A field robot's welded aluminium hull needs a top deck that ties its walls and seats a lid, which may carry 900 N, and a control panel, both rainproof; 80 are made a year. From a datum midway between the wheels, x forward, the 3 mm walls have outside corners at (352, 122), (202, 200), (−208, 200), (−215, 165) and (−357, 122), mirrored, with 4 mm inside bends, and the lid's screws enter weld nuts with 12 mm shanks at (281, ±61) and (−238, ±114). Two batteries, together 353 × 315 mm and centred, lift out upward past a 10 mm wide foam seal, fuses at x 185 to 235 and board connectors near x −220 must be in reach, and the 112 × 194 mm panel at x −293 has M4 screws at ±49, ±90 and parts hanging within ±41, ±76.

The deck is a flat 3 mm sheet of 5052, the same metal as the walls, so it can be welded to them all round. Its outline is the inside of the hull.

One opening serves batteries, fuses and connectors. It is 360 mm wide beside the batteries, which leaves them 22 mm a side, and it runs from x −210 to 255. Between it and the side walls 17 mm of sheet remain, enough for the 10 mm seal set 2 mm back from the edge.

The panel gets its own opening of 88 × 160 mm. The 39 mm bridge between the two openings keeps the deck tied across and gives both seals a seat. Four 5.4 mm holes take closed clinch nuts for the panel, so no water follows the screws. The weld nuts sit in 12.3 mm holes. Laser cutting makes every edge in one setting, and the nut holes are drilled to size.

The part in CadQuery (millimetres):

```python
"""Hull rim. The deck under the lid, with the battery opening and the panel's."""

import cadquery as cq

SIDES = (-1, 1)  # right and left, or rear and front
CORNERS = [(end, side) for end in SIDES for side in SIDES]
HULL_T = 3
HULL_BEND = 4
HULL_END_Y = 100
HULL_PLAN = [(352, 122), (202, 200), (-208, 200), (-215, 165), (-357, 122)]  # the left side, from the front
HULL_FRONT = HULL_PLAN[0][0]
HULL_REAR = HULL_PLAN[-1][0]
OPENING = [(255, 148, 8), (197, 180, 8), (-187, 180, 8), (-187, 140, 18), (-210, 117, 14)]
LID_SCREWS = [(x, side * y) for x, y in ((281, 61), (-238, 114)) for side in SIDES]
BOSS_SHANK_D = 12
PANEL_X = -293
PANEL_OPENING = (88, 160)
PANEL_SCREWS = [(end * 49, side * 90) for end, side in CORNERS]
BLIND_HOLE = {4: 5.4, 5: 6.35, 6: 8.75}
Z = cq.Vector(0, 0, 1)


def outline(*corners):
    """A sketch through corners (u, v, radius)."""
    points = [corner[:2] for corner in corners]
    sketch = cq.Sketch().polygon([*points, points[0]])
    for u, v, radius in corners:
        sketch = sketch.vertices(cq.selectors.NearestToPointSelector((u, v, 0))).fillet(radius).reset()
    return sketch


def mirrored_v(half):
    """The corners of an outline that is symmetric about its first axis."""
    return [*half, *[(u, -v, *rest) for u, v, *rest in reversed(half) if v]]


def inset(path, depth):
    """An open path moved to its left."""
    normals = [Z.cross(cq.Vector(b) - cq.Vector(a)).normalized() for a, b in zip(path, path[1:])]
    pairs = zip([normals[0], *normals], [*normals, normals[-1]])
    return [
        (cq.Vector(point) + (m + n) * (depth / (1 + m.dot(n)))).toTuple()[:2]
        for point, (m, n) in zip(path, pairs)
    ]


def turns_left(path):
    return [
        (cq.Vector(b) - cq.Vector(a)).cross(cq.Vector(c) - cq.Vector(b)).z > 0
        for a, b, c in zip(path, path[1:], path[2:])
    ]


def hull_path():
    return [(HULL_FRONT, HULL_END_Y), *HULL_PLAN, (HULL_REAR, HULL_END_Y)]


def hull_inside():
    """The plan of the hull inside its walls."""
    corners = zip(inset(hull_path(), HULL_T)[1:-1], turns_left(hull_path()))
    return outline(*mirrored_v([(*point, HULL_BEND + HULL_T * (not left)) for point, left in corners]))


battery_opening = cq.Workplane("XY").placeSketch(outline(*mirrored_v(OPENING))).extrude(HULL_T)
panel_opening = (
    cq.Workplane("XY")
    .center(PANEL_X, 0)
    .rect(*PANEL_OPENING)
    .extrude(HULL_T)
    .edges("|Z")
    .fillet(12)
)

result = (
    cq.Workplane("XY")
    .placeSketch(hull_inside())
    .extrude(HULL_T)
    .cut(battery_opening)
    .cut(panel_opening)
    .pushPoints(LID_SCREWS)
    .circle((BOSS_SHANK_D + 0.3) / 2)
    .cutBlind(HULL_T)
    .pushPoints([(PANEL_X + x, y) for x, y in PANEL_SCREWS])
    .circle(BLIND_HOLE[4] / 2)
    .cutBlind(HULL_T)
)
```
